Two gearmotors aim a robot's water cannon, each through a worm. The adapter fixes a motor to its worm housing and retains the worm's bearing.

Distances run outward from the housing's end face, on the worm's axis.

- Housing: bore 31.99 mm, round seat 55 mm across, four M4 threads 10 mm deep on a 40 mm circle. Just outside the seat the housing rises up to 12 mm.
- Bearing: outer ring 32 mm across, 2 mm below the face.
- Worm shaft: 10 mm across, reaching to 36 mm.
- Motor: front face at 18 mm, body 52 mm across for 35 mm, then 58 mm. Its hollow output takes the shaft.
- The motor has no flange or threads for mounting.
- Torque 10 Nm; worm thrust 3.9 kN.
- Outdoors, in spray.
- 400 a year.

The motor can only be held by its round body, so the adapter is a socket. Turning from 6061-T6 puts socket and pilot on one axis, which the motor's rigid output needs.

The pilot is 31.9 mm across and 2 mm long, and just reaches the bearing's outer ring. Its 26 mm bore leaves the inner ring and the shaft free.

The floor is 18 mm thick and sets the motor's face. Four countersunk M4 screws go in through the socket before the motor. They carry the worm's thrust, about 1 kN each.

The socket is 52.05 mm wide and 34 mm deep, so the motor's larger part stays 1 mm clear of the rim. Two M5 set screws, 90° apart, press the motor into the opposite wall. Their hold against 10 Nm is to be tested.

Outside, the adapter is 54 mm for the first 12 mm to fit the seat. It then widens to 62 mm above the housing's shoulder, which gives the threads a 5 mm wall.

The model, in build123d:

```python
"""Motor adapter."""

from collections import defaultdict
from math import acos, cos, radians, sin, tan
from build123d import *

Z = Vector(0, 0, 1)
ON_BASE = (Align.CENTER, Align.CENTER, Align.MIN)
COARSE = {3: 0.5, 4: 0.7, 5: 0.8, 6: 1, 8: 1.25, 10: 1.5, 12: 1.75, 16: 2}
ADAPTER_PCD = 40


def polar(r, angle, centre=(0, 0)):
    return centre[0] + r * cos(radians(angle)), centre[1] + r * sin(radians(angle))


def bolt_circle(pcd, count, start=45):
    return [polar(pcd / 2, start + k * 360 / count) for k in range(count)]


def level(points, z):
    return [(x, y, z) for x, y in points]


def turned_outline(profile):
    """Rows (diameter, z, edge) as points (radius, z, radius of the arc that ends there). A positive edge is a chamfer, a negative one a round."""
    corners, points = [Vector(row[0] / 2, row[1]) for row in profile], []
    for k, (row, corner) in enumerate(zip(profile, corners)):
        if len(row) == 2:
            points.append((corner.X, corner.Y, 0))
            continue
        back, on = (corners[k - 1] - corner).normalized(), (corners[(k + 1) % len(corners)] - corner).normalized()
        leg = row[2] if row[2] > 0 else -row[2] / tan(acos(back.dot(on)) / 2)
        a, b = corner + back * leg, corner + on * leg
        points += [(a.X, a.Y, 0), (b.X, b.Y, 0 if row[2] > 0 else row[2] * (-1 if back.cross(on).Z > 0 else 1))]
    return points


def half_section(profile):
    """The sketch that a round piece is revolved from, about z."""
    points = turned_outline(profile)
    with BuildSketch(Plane.XZ) as section:
        with BuildLine():
            for a, b in zip(points, points[1:] + points[:1]):
                RadiusArc(a[:2], b[:2], b[2]) if b[2] else Line(a[:2], b[:2])
        make_face()
    return section.sketch


def drilled(d, depth, along, points, **more):
    return [dict(at=tuple(p), along=tuple(along), d=d, depth=depth, **more) for p in points]


def tapped(d, depth, along, points, blind=False, pitch=None):
    pitch = pitch or COARSE[d]
    core = round((d - pitch) * 4) / 4 if d > 12 else round(d - pitch + 0.01, 1)
    return drilled(core, depth + 3 * pitch * blind, along, points, tap=d, tap_depth=depth, pitch=pitch, blind=blind)


def radial(kind, d, depth, r, z, angles, **more):
    """Holes that point at the z axis from radius r."""
    return [hole for a in angles for hole in kind(d, depth, (*polar(-1, a), 0), [(*polar(r, a), z)], **more)]


def drill(holes):
    """Cuts a hole table into the piece being built; threads stand at their major diameter."""
    cuts = defaultdict(list)
    for hole in holes:
        mouth = Plane(hole["at"], z_dir=hole["along"]).location
        cuts[hole.get("ream", hole["d"]), hole["depth"], hole.get("tap"), hole.get("tap_depth"), hole.get("countersink")].append(mouth)
    for (d, depth, thread, thread_depth, sink), mouths in cuts.items():
        with Locations(*mouths):
            Cylinder(d / 2, depth, align=ON_BASE, mode=Mode.SUBTRACT)
            if thread:
                Cylinder(thread / 2, thread_depth, align=ON_BASE, mode=Mode.SUBTRACT)
            if sink:
                Cone(sink / 2, d / 2, (sink - d) / 2, align=ON_BASE, mode=Mode.SUBTRACT)


ADAPTER_SCREWS = bolt_circle(ADAPTER_PCD, 4)
WORM_PILOT = [(26, -2), (31.9, -2, 0.3), (31.9, 0)]
ADAPTER_FLOOR, ADAPTER_SET_Z, ADAPTER_SET_ANGLES = 18, 32, (120, 210)
MOTOR_ADAPTER = [*WORM_PILOT, (54, 0), (54, 12), (62, 17), (62, 52, 1), (52.05, 52, 0.5), (52.05, ADAPTER_FLOOR), (26, ADAPTER_FLOOR)]
MOTOR_ADAPTER_HOLES = drilled(4.5, ADAPTER_FLOOR, -Z, level(ADAPTER_SCREWS, ADAPTER_FLOOR), countersink=9.2) + radial(tapped, 5, 7, 31, ADAPTER_SET_Z, ADAPTER_SET_ANGLES)
profile = MOTOR_ADAPTER
holes = MOTOR_ADAPTER_HOLES

with BuildPart() as piece:
    revolve(half_section(profile), Axis.Z)
    drill(holes)

result = piece.part
```
